The steering nozzle of a pool submarine swings ±35° on two pivots, one in the upper fin and one in the lower. Please design the pivot.

All distances are from the propeller's centre line, along the hinge axis:
- The fin's outer face is at 33 mm. A 4.9 mm counterbore goes down to a seat at 30.5 mm.
- An M3 threaded insert reaches from the seat to 24.8 mm, with a 3.4 mm clear hole beyond it.
- The fin's inner face is at 22.5 mm.
- The nozzle's boss begins at 22.25 mm, with a 2.1 mm hole through to 16 mm.
- The propeller's tips pass at 15 mm. Stay at least 2 mm clear of them.

A stalled servo can load one pivot sideways with 20 N. It lives in chlorinated water. The nozzle must come off with a plain screwdriver, and its depth must not need adjusting. We need two a year.

One turned screw does both jobs: an M3 thread holds it in the fin, and a plain 2 mm pilot ahead of the thread carries the nozzle. Stainless 316 suits the chlorinated water.

The head sets the depth. From its seat at 30.5 mm, 7.5 mm of shank and 5.5 mm of pilot end at 17.5 mm, which leaves 2.5 mm to the blades. The shank ends at 23 mm, inside the fin, so no thread rubs on the nozzle.

The pilot sits 4.75 mm deep in the nozzle. With 20 N at the middle of that length, 3.1 mm from the pilot's root, the bending stress is 20 × 3.1/0.785 = 79 MPa, which the steel carries.

The head is 4.5 mm across and 2.5 mm high, so it lies flush in the counterbore. Its slot is 1 mm wide and 1 mm deep. A 2.3 mm relief under the head lets the thread run out and the head seat flat.

The model, in build123d:

```python
"""Pivot screw.

z = 0 is the head's seat, 30.5 mm from the propeller's centre line. z points outward, so the shank and pilot lie below zero.
"""

import math
from build123d import *

EDGE = 0.3  # default chamfer on turned edges; this screw has 0.25
PIVOT_D = 2
PIVOT_L = 5.5
PIVOT_THREAD = 3
PIVOT_THREAD_L = 7.5
PIVOT_HEAD_D, PIVOT_HEAD_H, PIVOT_SLOT, PIVOT_RELIEF_D, PIVOT_RELIEF_L = 4.5, 2.5, 1, 2.3, 1.1
DOWN = (Align.CENTER, Align.CENTER, Align.MAX)


def stepped(z, *steps, bore=False, edge=EDGE):
    """(radius, z) corners of a stepped shaft or bore from its (diameter, length) steps, with the outer edges chamfered."""
    away, points = (1 if bore else -1), []
    for k, (d, length) in enumerate(steps):
        ends = []
        for other in (k - 1, k + 1):
            rise = (steps[other][0] - d) / 2 * away if 0 <= other < len(steps) else 2 * edge
            ends.append(min(edge, rise / 2) if rise > 0 else 0)
        start = [(d / 2 + away * ends[0], z), (d / 2, z + ends[0])] if ends[0] else [(d / 2, z)]
        z += length
        points += start + ([(d / 2, z - ends[1]), (d / 2 + away * ends[1], z)] if ends[1] else [(d / 2, z)])
    return points


def half_section(outside, inside=None):
    """The half section of a turned piece, on Plane.XZ. A point with a third number is reached by a convex arc of that radius."""
    inside = inside or [(0, outside[0][1]), (0, outside[-1][1])]
    points = [*outside, *reversed(inside), outside[0][:2]]
    with BuildSketch(Plane.XZ) as section:
        with BuildLine():
            for a, b in zip(points, points[1:]):
                if len(b) == 3:
                    RadiusArc(a[:2], b[:2], -b[2])
                elif math.dist(a[:2], b) > 1e-6:
                    Line(a[:2], b)
        make_face()
    return section.sketch


def groove_section(root_d, z, width):
    with BuildSketch(Plane.XZ) as section:
        with Locations((root_d / 2, z)):
            Rectangle(5, width, align=Align.MIN)
    return section.sketch


PIVOT_OUTSIDE = stepped(-PIVOT_THREAD_L - PIVOT_L, (PIVOT_D, PIVOT_L), (PIVOT_THREAD, PIVOT_THREAD_L), (PIVOT_HEAD_D, PIVOT_HEAD_H), edge=0.25)

with BuildPart() as screw:
    revolve(half_section(PIVOT_OUTSIDE), Axis.Z)
    revolve(groove_section(PIVOT_RELIEF_D, -PIVOT_RELIEF_L, PIVOT_RELIEF_L), Axis.Z, mode=Mode.SUBTRACT)
    with Locations((0, 0, PIVOT_HEAD_H)):
        Box(2 * PIVOT_HEAD_D, PIVOT_SLOT, PIVOT_SLOT, align=DOWN, mode=Mode.SUBTRACT)

result = screw.part
```
